This is the case body of an IP52 robot joint actuator, 4,000 a year, round a Ø109 rotor whose rim passes 7.2 mm in front of the rear mounting face, the datum. In front, a plate lands at 33.5 mm with a Ø110.9 spigot and twelve M2.5 screws on Ø115; on the face itself a test rig with an 85 mm opening, and a notch 12 mm wide in it for the power plug, applies up to 40 N·m through ten M4 screws, 5 deep, on Ø100. Behind it, a Ø70 board lies at 7.7 mm on four M2 screws on Ø62, under a Ø75 cover with six M2 on Ø69 and a 0.8 mm lip of Ø73 bore, and its power socket faces out, 5 mm off centre, in a silicone seal that fills a 16 mm port; a Ø17 pinion passes the middle, a Ø7 × 3 bearing 17.2 mm off axis ends at 2.5 mm, and a 10 mm wide lead duct runs down the wall, leads out to radius 58.3, and through to the board as an 18.2 × 9.6 plug, 29.2 mm off axis. Two 2.2 mm screws from behind, 24 mm apart on a line 30.4 mm off axis, hold the duct by its ears, which are 29 mm across.

Without case-sized tools the drum is turned and milled from 6061-T6 and anodised black. Its wall is 2 mm thick over the middle. The front 9 mm keeps a Ø111 bore, which gives the M2.5 threads 4.5 mm of wall and still clears the rotor by 1 mm.

The rig's 40 N·m is only 40/0.05/10 = 80 N on each M4 screw. Their bosses rise 6.6 mm, 0.6 mm short of the rotor, and the holes end 0.5 mm inside them, so neither dirt nor a long screw gets through.

The floor is 1.5 mm thick, with a pad in the middle that makes it 4 mm: 3 mm for the small bearing and a 1 mm lip for it to stop on. The Ø21.5 eye lets the pinion pass. A channel out to Ø116.8 and a trough in the floor take the duct, so the drum goes on in one position only. The neck behind is Ø75, to pass the rig's opening, with a 16 mm port for the power socket.

CAD program (build123d, mm):

```python
"""Case drum."""

import math
from build123d import *

SLIP = 0.04  # a spigot is this much smaller than its bore
RETAINING = 0.025
BREAK = 0.3
LEAD_IN = 0.5
M2, M2_5, M4, M5 = 2, 2.5, 4, 5
PITCH = {M2: 0.4, M2_5: 0.45, M4: 0.7, M5: 0.8}
IDLER_OD = 7
IDLER_W = 3
IDLER_SEAT_D = IDLER_OD + RETAINING
CASE_D = 120
SPIGOT_D = 111
MOUNT_COUNT = 10
RIM_PCD = 115
SCREW_COUNT = 12
SCREW_ANGLE = 12.5
M2_5_DEPTH = 6.4
SMALL_FILLET, LARGE_FILLET = 3.2, 5.2  # pocket corners
DRUM_H, DRUM_BEVEL = 33.5, 1
DRUM_ROOM_D, DRUM_BAND, FLOOR_T = 116, 9, 1.5
REAR_PCD, REAR_DEPTH, REAR_BOSS_D, REAR_BOSS_H, FLOOR_POCKET_D = 100, 5, 8, 6.6, 110
FLOOR_EYE_D, PAD_D, PAD_H, IDLER_LIP_D = 21.5, 44, 2.5, 6
NECK_D, NECK_H, ROOM_D, REBATE_D, REBATE_H = 75, 7.7, 71, 73, 1
COVER_PCD, COVER_SCREWS, LUG_D, M2_DEPTH = 69, 6, 5.2, 5.2
BOARD_PCD, BOARD_ANGLES = 62, (30, 150, 210, 330)
CHANNEL_W, CHANNEL_D, TROUGH_W, TROUGH_L, TROUGH_FLOOR = 20, 116.8, 30, 12, 1  # way of the lead duct
SLOT_W = 18.8
SLOT_L = 10.2
SLOT_Y = 29.2
PORT_W = 16
ENC_MODULE = 0.5
PINION_TEETH = 32
WHEEL_TEETH = 36
ENC_PLAY = 0.2  # the moulded gears swell on their seats and with heat
ENC_X = ENC_MODULE * (PINION_TEETH + WHEEL_TEETH) / 2 + ENC_PLAY
POWER_X = -5
EAR_X = 12
EAR_Y = 30.4
DUCT_CLEAR_D = 2.4
ON_BASE = (Align.CENTER, Align.CENTER, Align.MIN)
HANGING = (Align.CENTER, Align.CENTER, Align.MAX)


def polar(radius, angle):
    return radius * math.cos(math.radians(angle)), radius * math.sin(math.radians(angle))


def bolt_circle(pcd, count, start=0):
    return [polar(pcd / 2, start + 360 * k / count) for k in range(count)]


REAR_HOLES = bolt_circle(REAR_PCD, MOUNT_COUNT)
RIM_HOLES = bolt_circle(RIM_PCD, SCREW_COUNT, SCREW_ANGLE)
COVER_HOLES = bolt_circle(COVER_PCD, COVER_SCREWS)
BOARD_HOLES = [polar(BOARD_PCD / 2, angle) for angle in BOARD_ANGLES]
EAR_HOLES = [(-EAR_X, EAR_Y), (EAR_X, EAR_Y)]


def chamfered(*corners):
    """Points of a half section from its corners, (diameter, z) or (diameter, z, chamfer)."""
    spots, points = [Vector(corner[0] / 2, corner[1]) for corner in corners], []
    for k, (corner, spot) in enumerate(zip(corners, spots)):
        neighbours = spots[k - 1], spots[(k + 1) % len(spots)]
        points += [spot + (other - spot).normalized() * corner[2] for other in neighbours] if len(corner) > 2 else [spot]
    return [(point.X, point.Y) for point in points]


def half_section(points):
    with BuildSketch(Plane.XZ) as section:
        Polygon(*points, align=None)
    return section.sketch


def from_above(spots, z):
    return [Location((x, y, z)) for x, y in spots]


def from_below(spots, z):
    return [Location((x, y, z), (180, 0, 0)) for x, y in spots]


def drill_point(d):
    """Length of the 140 degree point of a drill."""
    return d / 2 * math.tan(math.radians(20))


def tap_drill_depth(size, depth):
    return depth + 2 * PITCH[size]


def blind_hole(d, depth):
    with BuildPart() as hole:
        revolve(half_section(chamfered((0, 0), (d, 0), (d, -depth), (0, -depth - drill_point(d)))), Axis.Z)
    return hole.part


def tapped_hole(size, depth):
    with BuildPart() as hole:
        Cylinder(size / 2, depth, align=HANGING)
        add(blind_hole(size - PITCH[size], tap_drill_depth(size, depth)))
    return hole.part


def mounting_drill_depth(depth):
    return depth + 1.6 * PITCH[M4]


def mounting_hole(depth):
    """M4 with a flat floor, blind so that neither dirt nor a long screw gets to the rotor."""
    with BuildPart() as hole:
        Cylinder(M4 / 2, depth, align=HANGING)
        Cylinder((M4 - PITCH[M4]) / 2, mounting_drill_depth(depth), align=HANGING)
    return hole.part


def lugged_room(d, lugs, lug_d, corner):
    """A round pocket with screw lugs standing in from its wall."""
    with BuildSketch() as room:
        Circle(d / 2)
        for x, y in lugs:
            with Locations(Location((x, y), math.degrees(math.atan2(y, x)))):
                Circle(lug_d / 2, mode=Mode.SUBTRACT)
                Rectangle(d / 4, lug_d, align=(Align.MIN, Align.CENTER), mode=Mode.SUBTRACT)
        offset(amount=-corner)
        offset(amount=corner)
    return room.sketch


DRUM_SECTION = chamfered(
    (SPIGOT_D, DRUM_H, BREAK), (CASE_D, DRUM_H, LEAD_IN), (CASE_D, 0, DRUM_BEVEL), (NECK_D, 0),
    (NECK_D, REBATE_H - NECK_H), (REBATE_D - SLIP, REBATE_H - NECK_H), (REBATE_D - SLIP, -NECK_H, BREAK),
    (BOARD_PCD - LUG_D - 1, -NECK_H), (BOARD_PCD - LUG_D - 1, -PAD_H), (FLOOR_EYE_D, -PAD_H), (FLOOR_EYE_D, FLOOR_T, LEAD_IN),
    (REAR_PCD - 2 * REAR_BOSS_D, FLOOR_T), (REAR_PCD - REAR_BOSS_D - 1, REAR_BOSS_H), (SPIGOT_D, REAR_BOSS_H))


def floor_pocket():
    return lugged_room(FLOOR_POCKET_D, REAR_HOLES, REAR_BOSS_D, LARGE_FILLET)


def driver_room():
    return lugged_room(ROOM_D, COVER_HOLES + BOARD_HOLES, LUG_D, SMALL_FILLET)


def lead_channel():
    with BuildSketch() as channel:
        with Locations((0, CHANNEL_D / 2)):
            Rectangle(CHANNEL_W, 2 * CHANNEL_W)
        Circle(CHANNEL_D / 2, mode=Mode.INTERSECT)
        fillet(channel.vertices(), LARGE_FILLET)
    return channel.sketch


def lead_trough():
    with BuildSketch() as trough:
        with Locations((0, EAR_Y)):
            RectangleRounded(TROUGH_W, TROUGH_L, LARGE_FILLET)
            Rectangle(CHANNEL_W, CHANNEL_W, align=(Align.CENTER, Align.MIN))
        add(lead_channel())
    return trough.sketch


def lead_slot(inset=0):
    with BuildSketch() as slot:
        with Locations((0, SLOT_Y)):
            RectangleRounded(SLOT_W - 2 * inset, SLOT_L - 2 * inset, SMALL_FILLET - inset)
    return slot.sketch


with BuildPart() as drum:
    revolve(half_section(DRUM_SECTION), Axis.Z)
    # The wall is relieved under the band that takes the rim screws
    with Locations((0, 0, REAR_BOSS_H)):
        Cylinder(DRUM_ROOM_D / 2, DRUM_H - DRUM_BAND - REAR_BOSS_H, align=ON_BASE, mode=Mode.SUBTRACT)
    with BuildSketch(Plane.XY.offset(FLOOR_T)):
        add(floor_pocket())
    extrude(amount=REAR_BOSS_H, mode=Mode.SUBTRACT)
    # Way of the lead duct, which lets the drum go on in one position only
    with BuildSketch(Plane.XY.offset(TROUGH_FLOOR)):
        add(lead_trough())
    extrude(amount=DRUM_H, mode=Mode.SUBTRACT)
    extrude(lead_slot(), FLOOR_T, mode=Mode.SUBTRACT)
    # Driver room with the port of the power plug
    with BuildSketch():
        add(driver_room())
        Circle(PAD_D / 2, mode=Mode.SUBTRACT)
    extrude(amount=-NECK_H, mode=Mode.SUBTRACT)
    with Locations((POWER_X, -ROOM_D / 2)):
        Box(PORT_W, NECK_H, NECK_H, align=HANGING, mode=Mode.SUBTRACT)
    with Locations(from_below([(ENC_X, 0)], -PAD_H)):
        CounterBoreHole(IDLER_LIP_D / 2, IDLER_SEAT_D / 2, IDLER_W, PAD_H + FLOOR_T)
    # Rear mounting face: 10 x M4 on PCD 100. The rig that bolts on here has a notch 12 wide for the power plug, between two screws
    with Locations(from_below(REAR_HOLES, 0)):
        add(mounting_hole(REAR_DEPTH), mode=Mode.SUBTRACT)
    with Locations(from_above(RIM_HOLES, DRUM_H)):
        add(tapped_hole(M2_5, M2_5_DEPTH), mode=Mode.SUBTRACT)
    with Locations(from_below(COVER_HOLES + BOARD_HOLES, -NECK_H)):
        add(tapped_hole(M2, M2_DEPTH), mode=Mode.SUBTRACT)
    with Locations(EAR_HOLES):
        Hole(DUCT_CLEAR_D / 2)

result = drum.part
```
